Design the outer wall of a 10 kg home robot, open at top and bottom. It is what people see, and what hits the furniture at up to 0.8 m/s, at times with a load of 20 kg in tow.

Datum: the floor point midway between the drive wheels; nose toward −y, z up.

- Room: between shelf legs 300 apart, and inside a 600 circle about the datum.
- Frame: four steel ledges, tops at z 90, M3 threads at (±99, −88) and (±99, 70).
- Lid: 2.5 thick, flush at z 97, resting on your part all round. A tab 20 wide hangs down to z 92.5 under its left edge at y −53.
- Microphones: two boards 9 wide hang under the lid at (±100, 128), and must pass your part as the lid goes on.
- Lower body: 232 wide, y −230 to 147, rim at z 31, to be overlapped.
- Nose sensors: opening 154 × 47, z 39.5 to 86.5.
- Fan and speaker: 36 across, one on each side at y −140, z 63.
- Rear camera: z 73.7 on the centre line, behind a glass 14 × 1.

Quantity: 3,000 a year.

A hit at full speed brings ½ × 10 × 0.8² = 3.2 J, and with the load in tow ½ × 30 × 0.8² = 9.6 J, so I want a tough plastic and round corners. The shell is injection moulded in PC-ABS, 2.5 thick, with plan corners of R46; the blow itself is still to be tested.

The body is 240 × 387 at the skirt. The sides lean 1.2° for draft and the nose 15°. The skirt hangs to z 19.5, well over the lower body's rim, and steps up to 29 behind the wheels.

Inside the top edge a ledge 2.2 thick carries the lid, with a gap of 0.3 round it and notches for the tab and the two microphone boards. Four ears reach in to the frame's threads. They widen from 13 at the screw to 30 at the wall, and the lid hides the screws.

Each side has 23 × 12 holes of 2.6. They open 1,465 mm², but only 39 of them, with 207 mm², lie straight before the fan's mouth of 1,018. The rest of its air must spread through the gap of 4.6 between frame and shell, which adds π × 36 × 4.6 = 520 mm² round the mouth. That makes 727 at most, so the shell throttles the fan, and the flow must be measured with the shell on. Grilles, nose opening and the camera's window lie across the mould's draw, so four slides form them.

The part in build123d (millimetres):

```python
"""Shell."""

from functools import cache
from math import cos, radians, tan
from build123d import *

WIDTH, NOSE_Y, TAIL_Y, CORNER_R = 240, -236, 151, 46
DECK_Z, SKIRT_Z, REAR_SKIRT_Z = 97, 19.5, 29
STEP_Y = (49, 55)  # the skirt rises here, behind the wheels
NOSE_LEAN, SIDE_DRAFT = 15, 1.2
WALL, SHOULDER_R, SKIRT_R, SEAM = 2.5, 3, 1.8, 0.3
SHUT_OFF = 4  # the edges of a moulding's windows lean by this, where cavity and core shut on each other
DECK_INSET = 3.4
DECK_UNDER = DECK_Z - WALL
LEDGE_INSET, LEDGE_Z = 6.5, 92.3  # the deck lies on this ledge
GATE_TAB_Y = -53
GATE_TAB_W = 20
GATE_NOTCH_Z = 95.2
GRILLE_Y, GRILLE_Z, GRILLE_COUNT, GRILLE_PITCH, GRILLE_D = -111.3, 57.4, (23, 12), 5, 2.6
EAR_Z, EAR_W = 90, (13, 30)  # underside of the shell's four screw ears, their width at the screw and at the wall
SHELL_POSTS = [(s * 99, y) for y in (-88, 70) for s in (1, -1)]
SHELL_RIBS_Y, SHELL_RIBS_X = (-30, 30, 95), (-45, 45)
RECESS_W, RECESS_Z, RECESS_R, RECESS_BLEND = 154, (39.5, 86.5), 8, 1.5
CAMERA_Z = 73.7
REAR_GLASS_D = 14
MICS = [(102, -185, 0), (-102, -185, 0), (100, 128, 90), (-100, 128, -90)]  # x, y, turn of the board
MIC_BOARD = (9, 22)
M3_CLEAR = 3.4
CUT = Mode.SUBTRACT


def slope(angle):
    return tan(radians(angle))


def peg(at, d, z0, z1, draft=0.0):
    """A round boss or hole that is d across at z0 and narrows by its draft toward z1."""
    plane, high = Plane((*at, z0), x_dir=(1, 0, 0), z_dir=(0, 0, z1 - z0)), abs(z1 - z0)
    return Solid.make_cone(d / 2, d / 2 - high * slope(draft), high, plane) if draft else Solid.make_cylinder(d / 2, high, plane)


def rib(a, b, t, z0, z1, draft=0.6):
    """A rib from a to b, t thick at its root z0."""
    along, less = Vector(b) - Vector(a), abs(z1 - z0) * slope(draft)
    side, along = Vector(-along.Y, along.X).normalized(), along.normalized()
    ring = lambda z, d: Wire.make_polygon([Vector(*p, z) + along * (e * d) + side * (s * (t / 2 - d)) for p, e, s in ((a, 1, 1), (a, 1, -1), (b, -1, -1), (b, -1, 1))])
    return Solid.make_loft([ring(z0, 0), ring(z1, less)], ruled=True)


def nose_y(z, inset=0.0):
    return NOSE_Y + (z - SKIRT_Z) * slope(NOSE_LEAN) + inset / cos(radians(NOSE_LEAN))


def lean(z):
    return (z - SKIRT_Z) * slope(SIDE_DRAFT)


@cache
def hull(inset, z0, z1):
    """The body's outer form between two heights, drawn in by inset: four leaning faces with round corners."""
    def corners(z):
        half, back = WIDTH / 2 - lean(z) - inset, TAIL_Y - lean(z) - inset
        return [(-half, nose_y(z, inset), z), (half, nose_y(z, inset), z), (half, back, z), (-half, back, z)]

    low, high = corners(z0), corners(z1)
    sides = [(low[k - 1], low[k], high[k], high[k - 1]) for k in range(4)]
    with BuildPart() as form:
        add(Solid(Shell([Face(Wire.make_polygon(p)) for p in (low, high, *sides)])).fix())
        fillet([e for e in form.edges() if z0 + 0.1 < e.center().Z < z1 - 0.1], CORNER_R - inset)
    return form.part


def level(inset, z0, z1):
    """An upright prism on the outline of the body's top."""
    top = hull(inset, SKIRT_Z, DECK_Z).faces().sort_by(Axis.Z)[-1]
    return Solid.extrude(Pos(0, 0, z0 - DECK_Z) * top, (0, 0, z1 - z0))


def under_skirt(rise=0.0):
    """All that lies below the skirt's stepped edge."""
    with BuildPart() as below:
        with BuildSketch(Plane.YZ) as side:
            Polygon((-300, -40), (220, -40), (220, REAR_SKIRT_Z + rise), (STEP_Y[1] - rise / 2, REAR_SKIRT_Z + rise), (STEP_Y[0] - rise / 2, SKIRT_Z + rise), (-300, SKIRT_Z + rise), align=None)
            fillet([v for v in side.vertices() if abs(v.X - STEP_Y[0]) < 10], 5)
        extrude(amount=WIDTH, both=True)
    return below.part


TAIL = Plane((0, TAIL_Y - lean(CAMERA_Z), CAMERA_Z), x_dir=(-1, 0, 0), z_dir=(0, 1, slope(SIDE_DRAFT)))


def gate_notch():
    """The room in the shell's ledge for the deck's gate tab."""
    wall = WIDTH / 2 - lean(LEDGE_Z) - WALL
    return rib((wall - LEDGE_INSET, GATE_TAB_Y), (wall, GATE_TAB_Y), GATE_TAB_W + 3, LEDGE_Z - 1, GATE_NOTCH_Z, SHUT_OFF)


@cache
def shell_wall():
    """The shell as cavity and core form it, before the slides open it."""
    with BuildPart() as wall:
        add(hull(0, SKIRT_Z - 5, DECK_Z))
        fillet(wall.edges().group_by(Axis.Z)[-1], SHOULDER_R)
        add(under_skirt(), mode=CUT)
        fillet([e for f in wall.faces() if 40 < f.center().Z < 80 for e in f.edges() if e.center().Z < REAR_SKIRT_Z + 0.1], SKIRT_R)
        add(hull(WALL, SKIRT_Z - 8, LEDGE_Z), mode=CUT)
        add(level(LEDGE_INSET, LEDGE_Z - 1, DECK_Z), mode=CUT)
        add(level(DECK_INSET - SEAM, DECK_UNDER, DECK_Z + 1), mode=CUT)
        add([peg((x, y), MIC_BOARD[0] + 1.6, LEDGE_Z - 1, DECK_UNDER + 1) for x, y, _ in MICS[2:]], mode=CUT)
        add(gate_notch(), mode=CUT)
        inner = WIDTH / 2 - lean(LEDGE_Z) - WALL
        for x, y in SHELL_POSTS:
            with BuildSketch(Plane.XY.offset(EAR_Z)):
                with Locations(Location((x, y), -90 * x / abs(x))):
                    Circle(EAR_W[0] / 2)
                    Polygon((-EAR_W[0] / 2, 0), (EAR_W[0] / 2, 0), *((s * EAR_W[1] / 2, inner + 0.5 - abs(x)) for s in (1, -1)), align=None)
                    Circle(M3_CLEAR / 2, mode=CUT)
            extrude(amount=WALL)
        add([rib((s * (inner + 2), y), (s * (inner - 3), y), 1.5, LEDGE_Z + 0.5, 60, 0.5) for y in SHELL_RIBS_Y for s in (1, -1)])
        back = TAIL_Y - lean(LEDGE_Z) - WALL
        add([rib((x, back + 2), (x, back - 3), 1.5, LEDGE_Z + 0.5, 60, 0.5) for x in SHELL_RIBS_X])
    return wall.part


with BuildPart() as shell:
    add(shell_wall())
    with BuildSketch(Plane.XZ.offset(-NOSE_Y + 2)):
        with Locations((0, sum(RECESS_Z) / 2)):
            RectangleRounded(RECESS_W, RECESS_Z[1] - RECESS_Z[0], RECESS_R)
    extrude(amount=-28, mode=CUT)
    fillet([e for e in shell.edges(Select.LAST) if e.center().Y < nose_y(e.center().Z, WALL / 2) and RECESS_Z[0] - 1 < e.center().Z < RECESS_Z[1] + 1], RECESS_BLEND)
    with BuildSketch(TAIL):  # rear camera window
        Circle(REAR_GLASS_D / 2 + 0.15)
    extrude(amount=-1.1, mode=CUT)
    with BuildSketch(Plane.XZ.offset(-TAIL_Y)):
        with Locations((0, CAMERA_Z)):
            Circle(REAR_GLASS_D / 2 - 2)
    extrude(amount=6, mode=CUT)
    with BuildSketch(Plane.YZ.offset(WIDTH / 2 + 1), Plane.YZ.offset(-WIDTH / 2 + 5)):
        with Locations((GRILLE_Y, GRILLE_Z)), GridLocations(GRILLE_PITCH, GRILLE_PITCH, *GRILLE_COUNT):
            Circle(GRILLE_D / 2)
    extrude(amount=-6, mode=CUT)

result = shell.part
```
